Behind the engine house of our model excavator hangs a counterweight of about 7 kg, with its centre 25 mm behind the house. We need the wall that carries it. Allow for shocks of 5 g up and down in transport.

Datum: the middle of the deck's rear edge, at its top surface, y across and z up. The wall stands on the deck, a steel plate, and the roof sheet lies at z 77.3. The counterweight is drawn against the wall by four M4 screws from inside the house, at y ±32, z 16 and 50. Two thin lamp cables leave on each side, at y ±78, z 69, through rubber grommets that need a 6 mm hole. Door hinges and catches begin beyond y ±100.

One per machine, 100 a year.

The wall is a cantilever: it is held along the deck and loaded from behind. I make it one flat, laser-cut plate of mild steel, 176 mm wide and 77.3 mm high, and weld its lower edge to the deck.

At rest the counterweight bends that edge with 7 × 9.81 × 25 = 1.7 N m; at 5 g it is 8.6 N m. A 3 mm plate has 176 × 3² / 6 = 264 mm³, so it sees 33 MPa. A 1 mm sheet like a house panel would have 29 mm³ and reach about 290 MPa, beyond the yield of this steel.

Three millimetres also suits a common grommet groove. The screw holes are 4.5 mm, which gives the heavy casting some room to line up. The width stops at least 12 mm short of the door hinges and catches on each side.

CAD program (build123d, mm):

```python
"""Rear wall, drawn lying flat: X is the brief's y, Y is its z plus 112 (the deck's top is Y = 112), and Z runs through the thickness toward the counterweight."""

import math
from build123d import *

CUT = Mode.SUBTRACT
CLEAR = {1.6: 1.8, 2: 2.4, 2.5: 2.9, 3: 3.4, 4: 4.5, 5: 5.5}  # ISO 273


def row(count, pitch, middle=0):
    return [middle + (k - (count - 1) / 2) * pitch for k in range(count)]


def corners(points, radii, closed):
    """Lines and tangent arcs through points."""
    ends = []
    for k, (p, r) in enumerate(zip(points, radii)):
        if not r or not closed and k in (0, len(points) - 1):
            ends.append((p, None, p))
            continue
        a, b = (points[k - 1] - p).normalized(), (points[(k + 1) % len(points)] - p).normalized()
        half = math.radians(a.get_angle(b)) / 2
        ends.append((p + a * (r / math.tan(half)), p + (a + b).normalized() * (r / math.sin(half) - r), p + b * (r / math.tan(half))))
    edges = []
    for k, (start, middle, end) in enumerate(ends):
        if middle:
            edges.append(Edge.make_three_point_arc(start, middle, end))
        if (closed or k < len(ends) - 1) and (ends[(k + 1) % len(ends)][0] - end).length > 1e-4:
            edges.append(Edge.make_line(end, ends[(k + 1) % len(ends)][0]))
    return Wire(edges)


def outline(points):
    """A face in XY through (x, y) or (x, y, corner radius)."""
    if sum(a[0] * b[1] - b[0] * a[1] for a, b in zip(points, [*points[1:], points[0]])) < 0:
        points = points[::-1]
    return Face(corners([Vector(*p[:2]) for p in points], [p[2] if len(p) > 2 else 0 for p in points], True))


def oblong(x0, x1, y0, y1, r=0):
    return [(x0, y0, r), (x1, y0, r), (x1, y1, r), (x0, y1, r)]


def sized(points, d):
    return [(*p[:2], d) for p in points]


DECK_Z, DECK_THICK = 108, 4
DECK_TOP = DECK_Z + DECK_THICK
HOUSE_TOP = 192
SKIN = 1
ROOF_THICK = 1.5
ROOF_TOP = HOUSE_TOP - SKIN - 0.2
ROOF_LOW = ROOF_TOP - ROOF_THICK
BALLAST_SCREWS, REAR_WALL = [(y, z) for y in row(2, 64) for z in (128, 162)], 3
GROMMET, WALL_GROMMETS = 6, [(y, 181) for y in row(2, 156)]
points = oblong(-88, 88, DECK_TOP, ROOF_LOW)
thick = REAR_WALL
holes = sized(BALLAST_SCREWS, CLEAR[4]) + sized(WALL_GROMMETS, GROMMET)
windows = ()

with BuildPart() as piece:
    with BuildSketch():
        add(outline(points))
        if windows:
            add([outline(window) for window in windows], mode=CUT)
        for d in {hole[2] for hole in holes}:
            with Locations(*[hole[:2] for hole in holes if hole[2] == d]):
                Circle(d / 2, mode=CUT)
    extrude(amount=thick)

result = piece.part
```
